- A running face for the vertical slide that carries a shunter's coupler. One strip lies behind the slide and one in front, on each side; all should be the same part.
- Datum: the row of screws, at the lower end; x points toward the slide.
- Clamped flat over x -12.7 to 31.75 mm and 472 mm of height, against a 25.4 mm spacer bar.
- M12 screws at 50, 115, 180, 255, 330, 395 and 445 mm up; 10 mm dowels at 82 and 362.
- A side liner, 3 mm thick, hooks in with 30 mm tabs at x 14.2, 115 and 335 mm up.
- Grease arrives at x 22.3, 220 mm up.
- The slide covers x 16 to 31.75 and moves at 15 mm/s. At worst 242 mm of it are engaged, with 15 kN acting 324 mm above their middle and 1.9 kN m from the coupler's weight.
- 240 a year, outdoors.

Pressure comes first. Two strips side by side give a face 31.5 mm wide and 242 mm high. The off-centre pull makes 15,000 × 324 / (31.5 × 242² / 6) = 16 MPa, the weight adds 6 and the direct pull 2. Greased phosphor bronze carries 24 MPa at this slow speed, and it doesn't rust onto the steel slide.

The strip is laser-cut from 3.04 mm sheet and needs no other work. Screws and dowels pass through clearance holes, 13.5 and 10.4 mm, so the dowels locate the steel bars and never strain the bronze.

Two slots of 3.4 × 30.4 mm hold the side liner's tabs. They lie at the edge of the running face, so they cost it no width. A 6 mm hole lets the grease through to the slide. The strip behind the slide doesn't need that hole, but it does no harm there and keeps all the strips alike.

The model, in FreeCAD:

```python
"""Wear strip. Here x points away from the slide, so the brief's x values change sign; y runs up from the lower end."""

import FreeCAD as App
import Part
from FreeCAD import Vector

T3 = 3.04
CLEAR = {3: 3.4, 4: 4.5, 5: 5.5, 6: 6.6, 8: 9, 10: 11, 12: 13.5, 16: 17.5}  # ISO 273 medium
GREASE_WAY_D = 6
RIB_IN = 183
STRIP_T = T3
WAY_Z = (250, 722)
WAY_OUT = RIB_IN - 9
SPACER_W = 25.4
KEEPER_W = 44.45
WAY_SCREW_X, WAY_SCREW_Z = WAY_OUT - SPACER_W / 2, (300, 365, 430, 505, 580, 645, 695)
DOWEL_D = 10
DOWEL_Z = (332, 612)
LINER_X, LINER_TAB, LINER_TAB_Z = WAY_OUT - SPACER_W - STRIP_T / 2, 30, (365, 585)  # bronze at the sides too, tabbed into the strips
WAY_NIPPLE = (139, 470)


def datum(x, y):
    """The move from the machine's own figures to the piece's, with the piece's origin at (x, y)."""
    return Vector(-x, -y, 0)


def way_bar(width, t, dowel=0):
    """A bar of the slideway. It lies along y, with its row of screws and dowels on x = 0 and its outer edge at +x."""
    bar = Part.makeBox(width, WAY_Z[1] - WAY_Z[0], t, Vector(WAY_OUT - width, WAY_Z[0], -t / 2))
    holes = [Part.makeCylinder(CLEAR[12] / 2, 2 * t, Vector(WAY_SCREW_X, z, -t)) for z in WAY_SCREW_Z]
    if dowel:
        holes += [Part.makeCylinder(dowel / 2, 2 * t, Vector(WAY_SCREW_X, z, -t)) for z in DOWEL_Z]
    return bar.cut(Part.makeCompound(holes)).translated(datum(WAY_SCREW_X, WAY_Z[0]))


strip = way_bar(KEEPER_W, STRIP_T, DOWEL_D + 0.4)

tab_w, tab_l = STRIP_T + 0.4, LINER_TAB + 0.4
cuts = [
    Part.makeBox(tab_w, tab_l, 2 * STRIP_T, Vector(LINER_X - tab_w / 2, z - tab_l / 2, -STRIP_T))
    for z in LINER_TAB_Z
]
cuts.append(Part.makeCylinder(GREASE_WAY_D / 2, 2 * STRIP_T, Vector(*WAY_NIPPLE, -STRIP_T)))
strip = strip.cut(Part.makeCompound(cuts).translated(datum(WAY_SCREW_X, WAY_Z[0])))

result = strip
Part.show(result)
```
